- Cover under a lead-screw nut on a router; keeps chips from the nut's seat. It carries no thrust.
- It closes a nut block 46 mm wide over a length of 30 mm, split level with the screw axis. Behind that the block runs on for 5.2 mm and narrows to 40 mm, as a ramp for a switch roller that passes above the split.
- Datum: the screw axis, and the middle of the block's 30 mm, without the ramp.
- Two lugs of the block hang 9 mm below the split, 31 mm wide over both, from 11 mm ahead of the middle to 8 mm behind it.
- The nut's flange, 27 mm wide and reaching 8.5 mm below the axis, sits behind the lugs; the nut runs on to 32 mm behind the middle.
- A 10 mm screw passes along the axis.
- Fixing from below: 2.9 x 22 mm tapping screws, 19.5 mm either side, into pilots 10 mm deep.
- The bench is 26 mm below the axis.
- 20 a year.

With no load to carry, the cap only has to clear what hangs into it. The pocket is 31.8 mm wide and 9.5 mm deep, which leaves 0.4 mm beside the lugs, 0.5 mm under them and 1 mm under the nut's flange. It stays open at the rear, because the nut runs out there; that end of the nut remains exposed to dust.

The front wall is 3.6 mm thick, with an 11 mm way for the screw. The floor is 4.5 mm. That makes the cap 14 mm high and keeps it 12 mm off the bench. The 22 mm tapping screws then reach 8 mm into the block.

PETG, printed with the pocket upward, needs no support. The outline follows the block's 46 x 30 mm and leaves the ramp behind it uncovered. The side walls are 7.1 mm thick and take the 3.4 mm screw holes.

The model, in CadQuery:

```python
"""Y nut cap. It keeps chips off the nut, and carries no thrust. The split lies on z = 0."""

import cadquery as cq

CLEAR = {2: 2.4, 3: 3.4, 4: 4.5, 5: 5.5, 6: 6.6}  # clearance holes
SCREW_PASS = 11
NUT_BLOCK_W = 46
NUT_BLOCK_L = 30
NUT_CAP_H = 14
NUT_BLOCK_SEAT, NUT_LUG_W, NUT_LUG_L, NUT_LUG_H, NUT_CAP_HOLES = 8, 31, 19, 9, 39

cap = (
    cq.Workplane("XY")
    .rect(NUT_BLOCK_W, NUT_BLOCK_L)
    .extrude(-NUT_CAP_H)
    .moveTo(0, NUT_BLOCK_SEAT - NUT_LUG_L - 0.4 + NUT_BLOCK_L / 2)
    .rect(NUT_LUG_W + 0.8, NUT_BLOCK_L)
    .cutBlind(-(NUT_LUG_H + 0.5))
    .cut(cq.Workplane("XZ").circle(SCREW_PASS / 2).extrude(NUT_BLOCK_L / 2, both=True))
    .rarray(NUT_CAP_HOLES, 1, 2, 1)
    .hole(CLEAR[3])
)

result = cap
```
